A swivel castor 70 mm tall has to hang from a chassis plate whose top lies only 25 mm above the floor, so this part holds the castor's 60 mm square top plate 45 mm above the chassis plate, on four M6 screws 48 x 48 mm apart, driven from below so that a worn castor changes without opening the robot. The castor sweeps a 40 mm radius round its axis through an 86 mm well, and the chassis offers M5 threads 118 x 32 mm apart about that axis. Each carries up to 350 N upward when someone leans on the robot, and about 100 N sideways at a door strip; 1,200 a year run over mopped floors.

The load has to straddle a turning wheel, so I bend a hat from 3 mm S235. Its legs stand 86 mm apart inside, level with the well's edges and 3 mm clear of the sweep.

The castor's screws come from below with no hand above them, so the roof has four 8.7 mm holes for M6 clinch nuts. They lie 11 mm clear of the bends, so they are cut in the flat blank, to the nut maker's size: usually 8.75 to 8.83 mm, a touch over the 8.7 drawn. The nut's shank must slip in; the press then squeezes the sheet into its groove, and that holds it. The weakest section is the roof across two of these holes. With the wheel trailing 14 mm toward one foot, and even if the feet's screws only pull and don't clamp, it sees 217 N x 35 mm / 73 mm³ = 104 N/mm², well below the steel's 235.

The hat is 66 mm wide, which leaves 4.6 mm outside the nut holes. Its feet reach 136 mm overall, enough for the M5 heads beside the bends, with corners rounded to 15 mm. Zinc plating resists the mop water.

CAD program (FreeCAD, mm):

```python
"""Castor bracket."""

import FreeCAD as App
import Part
from FreeCAD import Vector

SIDES = (1, -1)  # left, right
CLEAR = {3: 3.4, 4: 4.5, 5: 5.5, 6: 6.6, 8: 9}  # clearance holes
SHEET_T, SHEET_R = 3, 3  # brackets, and the radius inside their bends


def grid(x, y, at=(0, 0)):
    """The corners of a rectangle; a side of 0 gives two points."""
    return sorted({(at[0] + sx * x / 2, at[1] + sy * y / 2) for sx in SIDES for sy in SIDES})


PLATE_Z = 20
PLATE_T = 5
PLATE_TOP = PLATE_Z + PLATE_T
CASTOR_H = 70
CASTOR_BOLTS = 48
CASTOR_WELL = 86
HAT_L, HAT_W, HAT_R, HAT_SCREWS, CLINCH_HOLE = 136, 66, 15, (118, 32), 8.7


def both_sides(*corners):
    """Corners from the middle out to +x, with their mirror images before them."""
    return [(-x, z) for x, z in corners[::-1]] + list(corners)


def bend_edges(shape, corners):
    """The edges along y that pass through the given corners of the section."""
    return [e for e in shape.Edges
            if any((e.CenterOfMass - Vector(x, 0, z)).Length < 0.01 for x, z in corners)]


leg, top = (CASTOR_WELL + SHEET_T) / 2, CASTOR_H - PLATE_TOP + SHEET_T / 2
half = SHEET_T / 2
under = both_sides((leg - half, top - half), (leg - half, 0), (HAT_L / 2, 0))
over = both_sides((leg + half, top + half), (leg + half, SHEET_T), (HAT_L / 2, SHEET_T))

points = [Vector(x, -HAT_W / 2, z) for x, z in under + over[::-1]]
section = Part.Face(Part.makePolygon(points + points[:1]))
hat = section.extrude(Vector(0, HAT_W, 0))

# bends: inside, then outside
inside = both_sides((leg - half, top - half), (leg + half, SHEET_T))
outside = both_sides((leg + half, top + half), (leg - half, 0))
hat = hat.makeFillet(SHEET_R, bend_edges(hat, inside))
hat = hat.makeFillet(SHEET_R + SHEET_T, bend_edges(hat, outside))

# corners of the feet
hat = hat.makeFillet(HAT_R, [e for e in hat.Edges
                             if abs(e.CenterOfMass.x) > HAT_L / 2 - 1
                             and abs(e.CenterOfMass.y) > HAT_W / 2 - 1])

holes = [Part.makeCylinder(CLEAR[5] / 2, CASTOR_H, Vector(x, y, -1)) for x, y in grid(*HAT_SCREWS)]
holes += [Part.makeCylinder(CLINCH_HOLE / 2, CASTOR_H, Vector(x, y, -1))
          for x, y in grid(CASTOR_BOLTS, CASTOR_BOLTS)]
hat = hat.cut(holes)

result = hat
Part.show(result)
```
